A square turning tray for sacks has a welded floor and two end walls, while its two side walls must come off for service, and each corner needs a piece that holds one end of a side wall. Measured from the tray's centre and the floor's top, the side wall's inner face is at 317 mm and the end wall's at 322 mm; two M8 screws come through the side wall at 40 and 170 mm height, 307 mm from the centre line, and reach 12 mm past it. Gripper fingers sweep up to 244 mm from the centre lines, and the end wall leans inward from 250 mm height; each corner carries about 220 N at rest under a 50 kg sack, and about 440 N in jolts, and 160 pieces are needed a year.

The corner piece has to stand on the floor, offer a flat face to the side wall and hold two threads. A 30 mm square bar does all three. Its outer faces sit against both walls, which puts its middle at 307 mm, right on the screws' line. Its inner face is then 287 mm from one centre line and 292 mm from the other, well outside the fingers' sweep.

An angle bracket would be lighter, but thin metal gives little thread, and the wall is taken off and put back over the years. In solid mild steel all 12 mm of each screw engages. The M8 holes go right through, so they are easy to tap and dirt falls out.

The post is 210 mm long: 40 mm below the lower screw and 40 mm above the upper one. It ends 40 mm under the point where the end wall starts to lean in. It is sawn, drilled, tapped, welded to the floor and painted.

The model, in build123d:

```python
"""Tray post."""

from functools import cache
from build123d import *

STEEL = "mild steel S235"
GREY = "#d3d5d9 paint"
X, Y, Z = Vector(1, 0, 0), Vector(0, 1, 0), Vector(0, 0, 1)
BASE = (Align.CENTER, Align.CENTER, Align.MIN)
TRAY_POST, TRAY_BOLT_Z = 30, (40, 170)
pieces = {}


def listed(entry):
    def register(make):
        folder = make.__name__.removeprefix("make_")
        pieces[folder.replace("_", " ").capitalize()] = entry if "bought" in entry else {"folder": folder, **entry}
        return cache(make)
    return register


def made(finish, material=STEEL, **more):
    return listed({"material": material, "finish": finish, **more})


def at(origin, z=Z, x=None):
    """A place: its origin, and where its z and x point."""
    return Plane(origin, x_dir=x or (Y if abs(Vector(z).X) > 0.99 else X), z_dir=z).location


def block(x0, x1, y0, y1, z0, z1, mode=Mode.ADD):
    with Locations(((x0 + x1) / 2, (y0 + y1) / 2, (z0 + z1) / 2)):
        Box(abs(x1 - x0), abs(y1 - y0), abs(z1 - z0), mode=mode)


def boss(d, height, spots=((0, 0, 0),), way=Z, mode=Mode.ADD):
    with Locations(*[at(p, way) for p in spots]):
        Cylinder(d / 2, height, align=BASE, mode=mode)


def bore(d, depth, spots=((0, 0, 0),), way=-Z):
    boss(d, depth, spots, way, Mode.SUBTRACT)


@made(GREY)
def make_tray_post():
    """Drawn lying down: x is the height above the floor, from the middle of the post's foot; the screws run along z."""
    with BuildPart() as part:
        block(0, 2 * TRAY_BOLT_Z[0] + TRAY_BOLT_Z[1] - TRAY_BOLT_Z[0], -TRAY_POST / 2, TRAY_POST / 2, -TRAY_POST / 2, TRAY_POST / 2)
        bore(8, TRAY_POST, [(z, 0, TRAY_POST / 2) for z in TRAY_BOLT_Z])
    return part.part


result = make_tray_post()
```
